An air cylinder raises and lowers a measuring head through a small bracket, 20 of them a year. Distances count from the head plate's flat face, heights from the bracket's screws: two M3, level with each other and 8 mm apart, come through the plate. The cylinder's rod, with an M4 thread, points down 17.5 mm from the face, on the line midway between the screws. It pushes with 27 N and pulls with 23 N. On the same line, 39.5 mm from the face, a lift spring 11 mm across presses up from below with 8 to 16 N, around an 8 mm steel pin (m6) that must hang from this part without working loose. The head goes down by 30 mm, toward a surface 45 mm below the screws at the start.

Rod and spring pin lie on the line midway between the screws, so a plain bar joins them: 46.5 × 16 × 10 mm, milled from 6061 in a vise. After the 30 mm stroke its underside is still 10 mm clear of the surface below.

The worst moment comes at the bottom of the stroke, when the cylinder starts to pull up and the spring helps: 23 × 17.5 + 16 × 39.5 = 1,035 N·mm. The screws sit at half the bar's height and so have a 5 mm lever, which gives about 104 N in each M3. Their threads are 7 mm deep.

The pin hangs by its fit alone. Its hole is reamed to 7.98 mm right through, so an m6 pin is always tight over 9.5 mm, and a lead-in at the bottom starts it straight. Around the hole the underside is left flat for the spring's end coil.

The rod screws into an M4 thread right through the bar, so the head's height can be set and then locked with a nut.

CAD program (CadQuery, mm):

```python
"""Rod lug, drawn where it stands on the head, z up: the plate's face is x = -39.5, the screws lie at z = 45, and the line midway between them at y = 26."""

import cadquery as cq

PITCH = {3: 0.5, 4: 0.7, 5: 0.8, 6: 1, 8: 1.25}  # ISO metric coarse
LEAD_IN = 0.5
PRESS = 0.02  # a through hole is reamed this much under size where an ISO 2338 m6 pin hangs by its press fit alone

UPRIGHT_FACE = -28
MINI_H = 13
SEAT = 1.5
SLIDER_T = 11
SLIDER_X = (UPRIGHT_FACE - MINI_H + SEAT - SLIDER_T, UPRIGHT_FACE - MINI_H + SEAT)
EYE_AT = (-22, 26, 148)
LUG_X, LUG_W, LUG_Z, LUG_HOLES = 7, 16, (40, 50), 8
LIFT_AT = (0, EYE_AT[1], 0)
LIFT_GUIDE = (8, 60)
LIFT_GUIDE_SEAT = LIFT_GUIDE[0] - PRESS

lug = (
    cq.Workplane("XY", origin=(SLIDER_X[1], EYE_AT[1], LUG_Z[0]))
    .box(LUG_X - SLIDER_X[1], LUG_W, LUG_Z[1] - LUG_Z[0], centered=(False, True, False))
    .faces(">Z")
    .workplane(origin=EYE_AT)
    .hole(4)
)

# Reamed or bored holes with a lead-in.
lug = (
    lug.faces("<Z")
    .workplane(origin=LIFT_AT)
    .cskHole(LIFT_GUIDE_SEAT, LIFT_GUIDE_SEAT + 2 * LEAD_IN, 90)
)

# Blind threads, drilled three pitches deeper.
lug = (
    lug.faces("<X")
    .workplane(origin=(SLIDER_X[1], EYE_AT[1], sum(LUG_Z) / 2))
    .rarray(LUG_HOLES, 1, 2, 1)
    .cboreHole(3 - PITCH[3], 3, 7, depth=7 + 3 * PITCH[3])
)

result = lug
```
